Each side of our hospital robot has a rocker arm that carries a driven wheel and a castor. I need the part that holds the arm's pivot pin under the chassis.

The chassis is a 5 mm steel plate that you may drill and tap. The pin is alloy steel, 12 mm, level and crosswise, with its axis 34 mm below the plate. It must be held on both sides of the arm and must not turn. Over its bushes' flanges the arm is 32 mm wide. It reaches 17.5 mm above and 14 mm below the axis and swings 4.5 degrees each way. Its tail rises to full height from 27 mm behind the axis. The wheel runs 53 mm outboard of the arm's middle. Stay at least 45 mm above the floor; the plate's underside is at 100.

Worst load: 1,500 N upward from a bump and 300 N fore and aft. Mopped floors; 400 pieces a year.

The pin needs two cheeks in line and a face against the plate. One block of 6061-T6 gives both: milled in two set-ups, with both cheeks reamed together in a jig so the pin runs true, then anodised against mop water.

The gap is 32.4 mm, which leaves 0.4 mm of end play. Cheeks of 12 mm keep the pressure low. Their middles are 44.4 mm apart and the wheel runs 53 mm outboard, so with the whole bump on the wheel the outer cheek bears 1,500 × (1/2 + 53 / 44.4) = 2,540 N, and 2,540 / (12 × 12) = 17.6 MPa. The cheeks also have room for two M6 screws each, 28 mm apart, whose holes pass the pin by 4.7 mm. The screws go up through the full 48 mm height into threads in the plate. The bump load presses the outer cheek against the plate but pulls the inner one down with 2,540 − 1,500 = 1,040 N. That is 520 N for each of its two screws, and an M6 screw of class 8.8 bears 11,600 N.

An 8 mm bridge joins the cheeks, 26 mm above the axis, so the arm clears it at full swing. The fork is 40 mm long, 20 mm each way, and so misses the arm's tail. A threaded M5 hole from below takes a set screw that stops the pin from turning.

The part in build123d (millimetres):

```python
"""Pivot fork. Holds the pivot pin at both ends; z = 0 lies against the chassis, to which it is screwed from below"""

from build123d import *

SIDES = ENDS = (-1, 1)  # left and right; rear and front
CORNERS = [(s, e) for s in SIDES for e in ENDS]
PLATE_LOW = 100
PIVOT_Z = 66
ARM_W = 30
ARM_BOSS = 14
PIN_D = 12
BUSH_FLANGE = (20, 1)
FORK_GAP, CHEEK, FORK_L, FORK_H, FORK_BRIDGE = ARM_W + 2 * BUSH_FLANGE[1] + 0.4, 12, 40, PLATE_LOW - PIVOT_Z + ARM_BOSS, 8
FORK_W = FORK_GAP + 2 * CHEEK
FORK_SCREWS = [(s * (FORK_GAP + CHEEK) / 2, e * 14) for s, e in CORNERS]
LEAD_IN = 0.5
CLEAR = {3: 3.4, 4: 4.5, 5: 5.5, 6: 6.6, 8: 9}
ON_FLOOR = (Align.CENTER, Align.CENTER, Align.MIN)
CUT = Mode.SUBTRACT


def pad(size, at=(0, 0), r=0, plane=Plane.XY):
    """A rectangle with round corners, or a slot if they meet."""
    with BuildSketch(plane) as face:
        with Locations(tuple(at)):
            if 2 * r >= min(size[:2]):
                SlotOverall(max(size[:2]), min(size[:2]), rotation=90 * (size[1] > size[0]))
            elif r:
                RectangleRounded(*size[:2], r)
            else:
                Rectangle(*size[:2])
    return face.sketch


def level(z):
    return Plane.XY.offset(z)


def along(x):
    """The plane with y and z as its axes; its normal points to the right."""
    return Plane.YZ.offset(x)


def block(xs, ys, zs, mode=Mode.ADD):
    with Locations((sum(xs) / 2, sum(ys) / 2, sum(zs) / 2)):
        Box(abs(xs[1] - xs[0]), abs(ys[1] - ys[0]), abs(zs[1] - zs[0]), mode=mode)


def rods(plane, points, d, length, mode=Mode.ADD):
    """Round bosses that stand on the plane; a negative length goes against its normal."""
    with Locations(plane.offset(min(length, 0))), Locations(*[tuple(p) for p in points]):
        Cylinder(d / 2, abs(length), align=ON_FLOOR, mode=mode)


def holes(plane, points, d, depth):
    rods(plane, points, d, depth, CUT)


drop = PIVOT_Z - PLATE_LOW
with BuildPart() as fork:
    extrude(pad((FORK_W, FORK_L)), -FORK_H)
    block((-FORK_GAP / 2, FORK_GAP / 2), (-FORK_L, FORK_L), (-FORK_H, -FORK_BRIDGE), CUT)
    with Locations(along(FORK_W / 2)), Locations((0, drop)):
        CounterSinkHole(PIN_D / 2, PIN_D / 2 + LEAD_IN, FORK_W, 90)
    holes(Plane.XY, FORK_SCREWS, CLEAR[6], -FORK_H)
    holes(level(-FORK_H), [((FORK_GAP + CHEEK) / 2, 0)], 5, FORK_H + drop)

result = fork.part
```
